A sheet-steel battery box hangs on two hinges at the front corners of its 2 mm wall. When the skate ahead is craned, the box droops onto its hinge stops, and each hinge twists the wall with about 17 N m. The wall needs local reinforcement, inside, at each hinge.

Positions are from the box's centreline and from the floor:
- Two hinge ears, 6 mm thick and 24 high, pass through the wall at 241 and 259, height 85.
- Side wall: inner face at 283.
- Box floor: upper face at 34, with a 2 mm inside bend radius to the front wall.
- A nut for the lid, Ø8.7, sits on the wall at 273, height 137.
- The reinforcement may stand up to 10 mm into the box.
- One part for left and right.
- 600 a year.

Bare sheet is not enough. If the 17 N m splits above and below the ears, a 68 mm strip of 2 mm wall bends at about 190 MPa, more than soft sheet is sure to hold. A 6 mm plate on the same strip sees 21 MPa.

So I take 6 mm S355, laser-cut to 68 × 90 mm. It runs from 215 out to the side wall at 283, and from 36 up to 126. It can therefore be welded to the side wall and sits at the floor bend, where the box is stiff, and the twist does not end in the middle of a thin panel. The lower edge starts just above the bend radius so the plate lies flat. The top stays more than 6 mm below the lid's nut.

Two slots of 6.2 × 24.2 take the ears, which are then held by plate and wall together. The part is flat, so turning it over makes the other hand.

The part in OpenSCAD (millimetres):

```openscad
// Hitch doubler.

$fn = 96;

SLOT_PLAY = 0.2;
PLATE = 10;
SHEET = 2;
BEND_R = 2;
HITCH_X = 250;
HITCH_Z = 85;
LUG_T = 6;
LUG_H = 24;
LUG_PLAY = 1;
HITCH_GRIP = PLATE + 2 * (LUG_T + LUG_PLAY);
BOX_LUG_X = [for (k = [1, -1]) HITCH_X + k * (HITCH_GRIP - LUG_T) / 2];
DOUBLER_X = 215;
DOUBLER_TOP = 126;
BOX_HALF_W = 285;
BOX_BOTTOM = 32;
BOX_FLOOR = BOX_BOTTOM + SHEET;
eps = 0.01;

module block(x0, x1, y0, y1, z0, z1) {
    translate([x0, y0, z0])
        cube([x1 - x0, y1 - y0, z1 - z0]);
}

module lug_slots(xs, thick, depth) {
    for (x = xs)
        translate([x, HITCH_Z, depth / 2])
            cube([thick + SLOT_PLAY, LUG_H + SLOT_PLAY, depth + 2 * eps], center = true);
}

module doubler() {
    difference() {
        block(DOUBLER_X, BOX_HALF_W - SHEET, BOX_FLOOR + BEND_R, DOUBLER_TOP, 0, LUG_T);
        lug_slots(BOX_LUG_X, LUG_T, LUG_T);
    }
}

doubler();
```
